This part carries 600 A through the plastic body of a transformer bushing, from a cable connector in air to coil lugs in oil at 105 °C. Measure from its outer tip.

- 0 to 45 mm: connector and jam nut, 5/8-11 UNC-2A.
- 50.8 to 120.8 mm: plastic is moulded directly round it. The mould shuts on it at both ends. The plastic's hub is 22.5 mm across and must stay at least 3.5 mm thick.
- 96 to 117 mm: a rubber seal is cured on and needs a plain cylinder.
- 156.5 mm: a 3/8 in bolt crosses the axis and clamps lugs on both sides. They reach 14 mm from its centre. Nothing may pass 185 mm.

It must not turn in the plastic at 60 N m, nor take a set from 500 N at either end. A 2.3 kN test force 7.2 mm from the tip may bend it. Loss to the bolt: under 10 W. We need 50,000 a year, and metal is the main cost.

Copper cost rules out turning from bar as wide as the blade, so I cold-form 9/16 in hard-drawn ETP rod. At 14.3 mm it is the rolling blank for the thread and leaves 4.1 mm of plastic in the hub.

The thread stops at 49 mm, which leaves 1.8 mm of plain rod for the mould to shut on. A rolled knurl from 54 to 78 mm, drawn plain, takes torque. Four grooves, 13.3 mm at the root, take pull and end at 91.5 mm, clear of the seal.

The blade is coined 6.5 mm thick and 23 mm wide, and ends at 173 mm. Its flats run 16.1 mm from the bolt's centre toward the neck, so the lugs lie flat. The 11.1 mm hole is countersunk on both faces.

500 N at the tip gives 24,500 N mm / 216 mm³ = 114 MPa at the last thread root, against a yield near 300. At 105 °C, 600 A through about 24 µΩ loses 8.6 W.

The part in build123d (millimetres):

```python
"""Conductor."""

from math import radians, tan
from build123d import *

LENGTH = 173
ROD_D = 14.3  # 9/16 in, the rolling blank of the thread
STUD_D = 25.4 * 5 / 8
THREAD_L, TIP_CHAMFER = 49, 1.6
RING_Z, RING_PITCH, RING_COUNT, GROOVE_W, GROOVE_D = 80, 3.5, 4, 2, 13.3  # grooves against pull-out
SPADE_T = 6.5
SPADE_WIDTHS = {137: ROD_D, 140: 15.7, 144: 19, 149: 21.8, 156: 23, 166: 21.6, LENGTH: 19.5}  # height: width
SPADE_ROOT, ROOT_SLOPE, ROOT_R = 139.8, 30, 1
CROWN_R, CORNER_R = 22, 3
HOLE_D, HOLE_CSK, HOLE_Z = 11.1, 13, 156.5  # one-hole lugs on a 3/8 in bolt
RIB_DRAFT = 0.6
OUTWARD = (Align.MIN, Align.CENTER)


def lean(height, angle=RIB_DRAFT):
    return height * tan(radians(angle))


def spade_outline():
    """Half of the spade, from the neck to the crown."""
    with BuildSketch() as outline:
        with BuildLine():
            side = Spline([(width / 2, z) for z, width in SPADE_WIDTHS.items()])
            Polyline(side @ 1, (0, LENGTH), (0, min(SPADE_WIDTHS)), side @ 0)
        make_face()
        with Locations((0, LENGTH - CROWN_R)):
            Circle(CROWN_R, mode=Mode.INTERSECT)
        fillet(outline.vertices().sort_by(Axis.X)[-1], CORNER_R)
    return outline.sketch


stud_r, rod_r, face, neck_top = STUD_D / 2, ROD_D / 2, SPADE_T / 2, min(SPADE_WIDTHS)
with BuildPart() as conductor:
    with BuildSketch(Plane.XZ):
        Polygon((0, 0), (stud_r - TIP_CHAMFER, 0), (stud_r, TIP_CHAMFER), (stud_r, THREAD_L), (rod_r, THREAD_L),
                (rod_r, neck_top), (0, neck_top), align=None)
        add(spade_outline())
        with Locations(*[(GROOVE_D / 2, RING_Z + i * RING_PITCH) for i in range(RING_COUNT)]):
            Rectangle(rod_r, GROOVE_W, align=OUTWARD, mode=Mode.SUBTRACT)
    revolve(axis=Axis.Z)
    with BuildSketch(Plane.YZ) as flats:
        Polygon((face, SPADE_ROOT), (face + ROD_D, SPADE_ROOT - lean(ROD_D, ROOT_SLOPE)),
                (face + ROD_D, LENGTH), (face, LENGTH), align=None)
        fillet(flats.vertices().sort_by(Axis.Y)[1], ROOT_R)
        mirror(about=Plane.YZ)
    extrude(amount=ROD_D, both=True, mode=Mode.SUBTRACT)
    with Locations(*[Plane((0, side * face, HOLE_Z), z_dir=(0, side, 0)) for side in (-1, 1)]):
        CounterSinkHole(HOLE_D / 2, HOLE_CSK / 2, SPADE_T, 90)

result = conductor.part
```
